Please design the former for a small valve coil. It has to hold 1,520 turns of 0.17 mm enamelled copper wire, wound by machine.

It goes into a steel shell with a 23 mm bore. A steel washer lies below and the shell's roof is 16.2 mm above that washer. The valve tube, 9.6 mm outside, passes through the middle and must slide out freely when the coil is changed.

A two-core lead enters the shell's side 9.7 mm above the washer. Its cores are 1.1 mm thick, and their taped splices lie against the outside of the winding. Afterwards the shell is filled with epoxy, which has to get past the former's ends. The winding gives off up to 2 W when hot, in surroundings of up to 70 °C. Production is 3,000 a year.

Heat, winding tension and 3,000 a year suit an injection moulding in PBT with 30% glass.

It stands 16.1 mm high, 0.1 mm less than the room. The cheeks are 22.8 mm across and centre it in the shell with 0.1 mm to spare all round.

The bore is 10 mm at one end and widens by 0.5 degrees a side, so it leaves the core pin and clears the valve tube by at least 0.2 mm. With an 11.8 mm barrel the wall is about 0.8 to 0.9 mm, close to the 1 mm cheeks.

Between the cheeks are 14.1 mm. Wound to 20.3 mm diameter, the section is 60 mm²; the wire's copper takes 34.5 mm², a fill of 58%. That leaves 1.35 mm to the shell for the 1.1 mm cores.

Both cheeks have a notch 5 mm wide, cut in to the winding's outside. It passes the cores and the epoxy.

The model, in build123d:

```python
"""Bobbin. Its cheeks centre it in the shell; their notches pass the lead's cores and the potting."""

from math import radians, tan
from build123d import *

BOBBIN_D, BOBBIN_H, BOBBIN_BORE, BARREL_D, CHEEK, NOTCH_W = 22.8, 16.1, 10, 11.8, 1, 5
WINDING_D = 20.3  # leaves 1.35 inside the shell for the lead's 1.1 cores and their taped splices
DRAFT = 0.5
UP = (Align.CENTER, Align.CENTER, Align.MIN)


def section(*points):
    """Half section of a round piece, from (diameter, z) points."""
    with BuildSketch(Plane.XZ) as s:
        Polygon(*[(d / 2, z) for d, z in points], align=None)
    return s.sketch.faces()


rim, wide = CHEEK - 0.15, BOBBIN_BORE + 2 * BOBBIN_H * tan(radians(DRAFT))
with BuildPart() as p:
    revolve(section((wide, 0), (BOBBIN_D, 0), (BOBBIN_D, rim), (BARREL_D, CHEEK), (BARREL_D, BOBBIN_H - CHEEK),
                    (BOBBIN_D, BOBBIN_H - rim), (BOBBIN_D, BOBBIN_H), (BOBBIN_BORE, BOBBIN_H)), Axis.Z)
    with Locations((-BOBBIN_D / 2, 0)):
        Box(BOBBIN_D - WINDING_D, NOTCH_W, BOBBIN_H, align=UP, mode=Mode.SUBTRACT)

result = p.part
```
